Design the shell of a 12 V trailer socket; 100,000 a year. Datum: the shell's rear edge and the plug's axis. Angles run anticlockwise from three o'clock, seen from the front.

- Plate: three M5 pan-head bolts on a 56 mm circle at 30, 150 and 270°, 6.5 kN each. A 2 mm gasket between needs 20 % squeeze.
- Plug: 36 mm barrel with a 4 mm slot at 270°. It stops at 26.5 mm; contacts start at 35 mm.
- Contact block: enters from behind one way only and turns 30° by hand. Its flange, 39.5 mm across, faces forward at 21 mm. Three claws, 25° wide and 18 mm in radius, end at 30, 150 and 252° with undersides at 24.5 mm. A latch arm at 314°, 25 mm out, gives 0.8 mm. Plug force: 100 N either way.
- Lid: seats at 45 mm. Its 2.9 mm pin lies 30.3 mm above the axis, 40 mm forward; ears span 17.2 mm. Its top face, 5.4 mm above the pin's axis when shut, stops it at 110° against 450 N. With the lid shut, its hook, 27.5 mm wide, lies 20.8 to 22.9 mm below the plug's axis and reaches back to 32 mm.
- Lid spring: 1.1 mm wire in a 7.9 mm coil round the pin. One leg leans on the top of the shell's collar, 5.8 mm left of centre seen from the front, and ends at 31.5 mm.

Road spray; drain at the bottom.

The bolts decide the material. I die-cast the shell in A380, and each boss ends in a 10.2 mm foot with 48 mm² of metal, so 6.5 kN gives 135 MPa. The feet project 1.6 mm through the 2 mm gasket, which sets its 20 % squeeze.

Everything draws along the plug's axis; only the hinge holes are drilled. The back is hollow, with 1.5 mm walls and webs from the bosses to the skirt.

The bore opens from 36.5 to 37.2 mm, which is also its draft. Its key reaches 39.5 mm, so it finds the slot 4.5 mm before the contacts meet. Three ledges, 3.3 mm thick in the block's 3.5 mm gap, leave it free to turn. Each has a 15° ramp to lead its claw on. A low guard closes the wrong ways in, and a rib catches the latch.

Two lugs carry the pin, with a buttress between them as the open stop. A 7 by 4 mm notch at the bottom drains the back.

The part in CadQuery (millimetres):

```python
"""Body."""

from math import cos, hypot, radians, sin, tan
import cadquery as cq

DRAFT, CORE_DRAFT, RECESS_DRAFT, LUG_DRAFT, MOULD_DRAFT = 1.5, 2, 3, 1, 0.8
EDGE_R = 0.6
CORNER_R = 1
BODY_R, SKIRT_R, SKIRT_H = 35.5, 34.6, 24
DOME_R, DOME_Z = 23, 42
COLLAR_R, COLLAR_Z, COLLAR_FOOT_R = 19.6, 45, 20.6  # rim a full 1 mm thick
BORE_R, SEAT_R = 18.6, 18.25  # 0.6 mm of play or more on the barrel of an ISO 1724 plug, taken as a nominal 36 mm
FLAT_Z, FLAT_ANGLE, POCKET_W, POCKET_R, POCKET_CORNER = 30, 45, 11, 21.2, 1.5
BOLT_R, BOLT_ANGLE, BOLT_D = 28, 30, 5.5  # three M5 bolts, as on an ISO 1724 towbar plate
CBORE_D, CBORE_Z, WAIST_Z = 10.4, 24, 18
NOTCH_W, NOTCH_H = 7, 4
WALL, ROOM_R, BOSS_D, WEB_W = 1.5, 0.8, 10.2, 6.5  # hollow back with three bolt bosses
FOOT_H = 1.6  # the bosses pass through the gasket and seat on the plate, which squeezes it 20%
KEY_W, KEY_T, KEY_Y, KEY_Z = 3.5, 3, -16.5, 39.5  # key for the slot of the ISO 1724 plug, 4.5 ahead of the contacts
CLAW_ANGLES = (30, 150, 252)
LEDGE_R, LEDGE_Z, LEDGE_SPAN = 15.8, 24.5, 28
SEAT_Z, RAMP_Y, RAMP_ANGLE = 21, -2, 15  # a ramp on each ledge leads its claw on
END_PLAY = 0.2  # between the flange and the rear end of the bore, so that the insert turns by hand
GUARD_R, GUARD_ANGLE, GUARD_SPAN = 16, 304, 80  # a low guard runs on from the third ledge and leaves the claws only one way in
LATCH_ANGLE = 340
LATCH_X = 23
LATCH_T = 2
LATCH_TIP = -11
CATCH, CATCH_L, CATCH_Z = 0.8, 3, 16  # the arm drops behind a rib of the body
TUBE_R, TUBE_Z = SEAT_R + WALL, SEAT_Z + END_PLAY
HINGE_Y, HINGE_Z, HINGE_D = 30.3, 40, 3
LUG_IN, LUG_OUT, LUG_R, LUG_SLOPE, LUG_RAMP = 9.1, 11.1, 4, 25, 8
RIB_W, RIB_Z, STEP_W, STEP_X, STEP_Y = 1.2, 37.5, 3, -7.2, 23
STOP_W, STOP_Y, SWING_R = 8, 36, 8  # buttress that stops the open lid, clear of its heel
OPEN_ANGLE = 110
GROOVE_Z = 2.5
HOOD_GAP = 3.7
HOOD_T = 1.7
EYE_Z, HOOD_Y = HINGE_Z - (COLLAR_Z - GROOVE_Z), HINGE_Y + HOOD_GAP + HOOD_T
PLAY = 0.25


def lean(height, angle=DRAFT):
    """How far a drafted face runs in over a height."""
    return height * tan(radians(angle))


CLAWS = [cq.Location((0, 0, 0), (0, 0, 1), a) for a in CLAW_ANGLES]
BOLTS = [cq.Location((0, 0, 0), (0, 0, 1), BOLT_ANGLE + 120 * k) * cq.Location((BOLT_R, 0, 0)) for k in range(3)]


def placed(part, places):
    """Copies of a part at the given places."""
    return cq.Workplane("XY").newObject([part.val().moved(place) for place in places])


def turned(*outline):
    """A solid of revolution about z, from its outline of (radius, height)."""
    return cq.Workplane("XZ").polyline(list(outline)).close().revolve(360, (0, 0, 0), (0, 1, 0))


def drafted(width, length, z0, z1, at=(0, 0), draft=DRAFT):
    """A block of width x length at z0 that narrows toward z1."""
    return cq.Workplane("XY", origin=(at[0], at[1], z0)).rect(width, length).extrude(z1 - z0, taper=draft)


def widened(outline, height, draft):
    """A block on a flat outline that widens upward."""
    top = outline.offset2D(lean(height, draft), "intersection")[0].moved(cq.Location((0, 0, height)))
    return cq.Workplane(obj=cq.Solid.makeLoft([outline, top]))


def sector(span, z0, z1, draft):
    """A wedge of so many degrees about +x that narrows toward z1."""
    rim = [(BODY_R * cos(radians(a)), BODY_R * sin(radians(a))) for a in (-span / 2, 0, span / 2)]
    return cq.Workplane("XY", origin=(0, 0, z0)).polyline([(0, 0)] + rim).close().extrude(z1 - z0, taper=draft)


def above(place):
    """The space above a placed plane."""
    return cq.Workplane(cq.Plane(place)).rect(4 * BODY_R, 4 * BODY_R).extrude(4 * BODY_R)


def lid_place(angle):
    """The lid on the body, opened by an angle."""
    return cq.Location((0, HINGE_Y, HINGE_Z), (1, 0, 0), -angle) * cq.Location((0, -HINGE_Y, -EYE_Z))


def dome(wall=0):
    """Skirt and shoulder, or the room inside their wall."""
    skirt, top = (SKIRT_R - wall, SKIRT_H), (DOME_R - wall / 2, DOME_Z - wall)
    return (
        cq.Workplane(cq.Plane(origin=(0, 0, 0), xDir=(0, -1, 0), normal=(-1, 0, 0)))
        .moveTo(*top)
        .lineTo(0, DOME_Z - wall)
        .lineTo(0, 0)
        .lineTo(BODY_R - wall, 0)
        .lineTo(*skirt)
        .tangentArcPoint(top, relative=False)
        .close()
        .revolve(360, (0, 0, 0), (0, 1, 0))
    )


def recesses(wall=0):
    """The wide flat, the two bolt pockets and the gap for the hinge, or these with their wall."""
    floor, height = FLAT_Z - wall, COLLAR_Z - FLAT_Z + wall
    tip = wall / sin(radians(FLAT_ANGLE))
    x, y = 2 * BODY_R * sin(radians(FLAT_ANGLE)), tip - 2 * BODY_R * cos(radians(FLAT_ANGLE))
    flat = cq.Wire.makePolygon([cq.Vector(0, tip, floor), cq.Vector(-x, y, floor), cq.Vector(x, y, floor)], close=True)
    pocket = (
        cq.Workplane("XY", origin=((POCKET_W if wall else POCKET_R) + BODY_R / 2, 0, floor))
        .rect(BODY_R - 2 * POCKET_CORNER, POCKET_W + 2 * wall - 2 * POCKET_CORNER)
        .offset2D(POCKET_CORNER)
        .val()
    )
    gap = (
        cq.Workplane("XY", origin=(0, HINGE_Y, floor))
        .rect(2 * (LUG_IN - lean(HINGE_Z - FLAT_Z, RECESS_DRAFT) + wall), BODY_R)
        .val()
    )
    cut = widened(flat, height, RECESS_DRAFT)
    for angle in (BOLT_ANGLE, BOLT_ANGLE + 120):
        cut = cut.union(widened(pocket, height, RECESS_DRAFT).rotate((0, 0, 0), (0, 0, 1), angle))
    return cut.union(widened(gap, height, RECESS_DRAFT))


def hollow_back():
    room = (
        dome(WALL)
        .cut(recesses(WALL))
        .cut(turned((0, TUBE_Z), (TUBE_R, TUBE_Z), (TUBE_R + lean(COLLAR_Z - TUBE_Z), COLLAR_Z), (0, COLLAR_Z)))
    )
    # A web from each boss to the skirt, which leaves the drain free, and the wall round each counterbore
    for bolt, foot in zip(BOLTS, (0, 0, NOTCH_H + WALL)):
        for z, width in ((foot, WEB_W), (CBORE_Z - WALL, CBORE_D + 2 * WALL)):
            slot = cq.Workplane("XY", origin=(BOSS_D / 2, 0, z)).slot2D(BOSS_D + width, width).val()
            room = room.cut(placed(widened(slot, FLAT_Z - z, CORE_DRAFT), [bolt]))
    room = room.edges().filter(lambda e: e.positionAt(0.5).z > FLAT_Z - 1).fillet(ROOM_R)
    # the rib for the insert's latch
    at = (LATCH_X - CATCH + CATCH_L / 2, LATCH_TIP - PLAY - LATCH_T / 2, CATCH_Z)
    rib = widened(cq.Workplane("XY", origin=at).rect(CATCH_L, LATCH_T).val(), FLAT_Z - CATCH_Z, DRAFT)
    return room.cut(rib.rotate((0, 0, 0), (0, 0, 1), LATCH_ANGLE))


def drain_notch():
    notch = drafted(NOTCH_W, 3 * WALL, 0, NOTCH_H, (0, -BODY_R), RECESS_DRAFT)
    return notch.faces(">Z").edges("|Y").fillet(CORNER_R)


def on_eye(angle):
    """A point (y, z) on the round of the hinge lugs."""
    return HINGE_Y + LUG_R * cos(radians(angle)), HINGE_Z + LUG_R * sin(radians(angle))


def hinge_cylinder(radius, length):
    """A cylinder on the axis of the hinge."""
    return cq.Workplane("YZ", origin=(0, HINGE_Y, HINGE_Z)).circle(radius).extrude(length / 2, both=True)


drilled = True

heel, crest = on_eye(LUG_DRAFT), on_eye(90 + LUG_SLOPE)
toe = (crest[0] - LUG_RAMP * cos(radians(LUG_SLOPE)), crest[1] - LUG_RAMP * sin(radians(LUG_SLOPE)))
lugs = (
    cq.Workplane("YZ")
    .moveTo(*heel)
    .threePointArc(on_eye(45), crest)
    .lineTo(*toe)
    .lineTo(toe[0], 0)
    .lineTo(heel[0] + lean(HINGE_Z, LUG_DRAFT), 0)
    .close()
    .extrude(2 * LUG_OUT)
    .intersect(drafted(LUG_OUT / 2, 4 * BODY_R, 0, 2 * HINGE_Z, (0.75 * LUG_OUT + lean(HINGE_Z, LUG_DRAFT), 0), LUG_DRAFT))
    .faces(">X")
    .edges("not (<Y or <Z)")
    .fillet(EDGE_R)
)
lugs = lugs.union(lugs.mirror("YZ"))

# the buttress meets the lid's top face; a rib ties it to the collar
stop = (
    drafted(STOP_W, STOP_Y - HINGE_Y, 0, HINGE_Z, (0, (STOP_Y + HINGE_Y) / 2), LUG_DRAFT)
    .intersect(above(lid_place(OPEN_ANGLE) * cq.Location((0, HOOD_Y, 0), (1, 0, 0), DRAFT - 90)))
    .union(drafted(RIB_W + 2 * lean(RIB_Z - FLAT_Z), 2 * SWING_R, FLAT_Z, RIB_Z, (0, HINGE_Y + WALL - SWING_R)))
    .cut(hinge_cylinder(SWING_R, STOP_W))
)

ledge = (
    turned((LEDGE_R, TUBE_Z), (BORE_R, TUBE_Z), (BORE_R, LEDGE_Z), (LEDGE_R + lean(LEDGE_Z - TUBE_Z), LEDGE_Z))
    .intersect(sector(LEDGE_SPAN, TUBE_Z, LEDGE_Z, DRAFT))
    .cut(above(cq.Location((0, RAMP_Y, LEDGE_Z), (1, 0, 0), RAMP_ANGLE)))
)

guard = turned(
    (GUARD_R, TUBE_Z), (BORE_R, TUBE_Z), (BORE_R, TUBE_Z + WALL), (GUARD_R + lean(WALL), TUBE_Z + WALL)
).intersect(sector(GUARD_SPAN, TUBE_Z, LEDGE_Z, DRAFT).rotate((0, 0, 0), (0, 0, 1), GUARD_ANGLE))


def lug_foot(edge):
    """Whether an edge runs along the foot of a lug on the shoulder."""
    middle = edge.positionAt(0.5)
    return edge.geomType() == "BSPLINE" and abs(middle.x) > LUG_OUT and middle.z > FLAT_Z and edge.Length() > LUG_RAMP


def recess_rim(edge):
    """Whether an edge runs along the upper rim of a recess."""
    middle = edge.positionAt(0.5)
    return edge.geomType() == "BSPLINE" and abs(middle.x) > LUG_OUT + 3 and middle.z > HINGE_Z - LUG_R + 0.5


def collar_corner(edge):
    """Whether an edge stands between the collar and a side of the wide flat."""
    middle = edge.positionAt(0.5)
    return (
        middle.y < -COLLAR_R / 2
        and FLAT_Z + 1 < middle.z < DOME_Z - 1
        and hypot(middle.x, middle.y) < COLLAR_FOOT_R
    )


body = dome().union(lugs)
body = body.edges().filter(lug_foot).fillet(CORNER_R)
body = body.cut(recesses())
body = body.edges().filter(recess_rim).fillet(EDGE_R)

# Collar, with the lid's stop and the step beside the spring's leg
body = body.union(turned((0, FLAT_Z), (COLLAR_FOOT_R, FLAT_Z), (COLLAR_R, COLLAR_Z), (0, COLLAR_Z)))
body = body.edges().filter(collar_corner).fillet(EDGE_R)
body = body.union(stop).union(drafted(STEP_W, STEP_Y, FLAT_Z, RIB_Z, (STEP_X - STEP_W / 2, STEP_Y / 2)))
body = body.cut(hollow_back()).cut(drain_notch())

# Plug bore, with the ledges, the key and the guard
body = (
    body.cut(turned((0, TUBE_Z), (SEAT_R, TUBE_Z), (BORE_R, COLLAR_Z), (0, COLLAR_Z)))
    .union(placed(ledge, CLAWS))
    .union(drafted(KEY_W, KEY_T, TUBE_Z, KEY_Z, (0, KEY_Y - KEY_T / 2)))
    .union(guard)
)

# Bosses with counterbored bolt holes, cored from both sides
r, top = BOLT_D / 2, CBORE_D / 2
boss = turned(
    (0, -FOOT_H), (BOSS_D / 2, -FOOT_H), (BOSS_D / 2 + lean(CBORE_Z + FOOT_H, MOULD_DRAFT), CBORE_Z), (0, CBORE_Z)
)
bolt_hole = turned(
    (0, -FOOT_H),
    (r + lean(WAIST_Z + FOOT_H), -FOOT_H),
    (r, WAIST_Z),
    (r + lean(CBORE_Z - WAIST_Z), CBORE_Z),
    (top - lean(FLAT_Z - CBORE_Z, RECESS_DRAFT), CBORE_Z),
    (top, FLAT_Z),
    (0, FLAT_Z),
)
body = body.union(placed(boss, BOLTS)).cut(placed(bolt_hole, BOLTS))
if drilled:
    body = body.cut(hinge_cylinder(HINGE_D / 2, BODY_R))

result = body
```
